- 240 a year, one at the end of each folding side arm of an 835 kg loaded glass lifter.
- The roller normally hangs clear of the floor, by 5 to 20 mm. It touches and rolls only when the machine leans.
- Datum: the centre of the arm's flat end face, 40 mm square and 54.5 mm above the floor. The roller's axis leaves it at right angles and slopes down by 13°.
- It turns on a bought shoulder screw: shoulder 16 mm in diameter and 20 mm long, then a head 24 mm in diameter and 11 mm high.
- Worst load: 4 kN, if a front wheel loses the floor while a heavy pane is swung to that side.
- It must not mark finished floors, and must run without grease in wet and dust.

Acetal runs dry on a steel shoulder, ignores water and does not scratch a floor as steel would. At 240 a year it is turned from bar, with no mould.

The diameter sets the gap to the floor. With 75 mm at the inner end of the tread, and the axis sloping 13°, the lowest edge hangs 17 mm up, within the range asked for.

The 16.5 mm bore is 19.4 mm long, so the 20 mm shoulder leaves 0.6 mm of end play and the screw can be tightened fully. In the bore the worst load presses with 4,000 / (16 × 19) = 13 MPa on average. But it comes up from the middle of the conical tread and crosses the axis 6 mm from the arm, so the first 17 mm of the bore take it: 2 × 4,000 / (16 × 17) = 29 MPa at the end by the arm, which is bearable for rare, slow rolling. From the outer edge of a cylinder it would cross the axis 17 mm from the arm, and the last 7 mm of the bore might have to take it all: 2 × 4,000 / (16 × 7) = 71 MPa, about where acetal yields. That is too much.

The roller is 30 mm wide. A recess 28 mm across takes the screw's head, which then stands out by a millimetre at most. Both rims have 4 mm chamfers, but these don't make up for the lean. A cylinder would land on the corner where the outer chamfer begins, with the other end of its tread 5 mm off the floor. Under load that corner would be crushed and could dent a finished floor.

So the tread is a cone, from 75 mm across at the inner chamfer to 64 mm at the outer one. Its side slopes 14° to the axis: 13° for the arm, and 1° for the machine's lean when the front wheel on that side loses the floor. The tread then lies flat under the worst load.

The part in CadQuery (millimetres):

```python
"""Stabiliser roller."""

import cadquery as cq

ROLLER_D, ROLLER_TIP_D = 75, 64  # the tread is a cone, to lie flat on the floor under the sloping arm
ROLLER_W = 30

r, tip = ROLLER_D / 2, ROLLER_TIP_D / 2
roller = (
    cq.Workplane("XZ")
    .polyline([(8.75, 0), (r - 4, 0), (r, 4), (tip, ROLLER_W - 4), (tip - 4, ROLLER_W), (14, ROLLER_W), (14, 19.4), (8.25, 19.4), (8.25, 0.5)])
    .close()
    .revolve(360, (0, 0, 0), (0, 1, 0))
)

result = roller
```
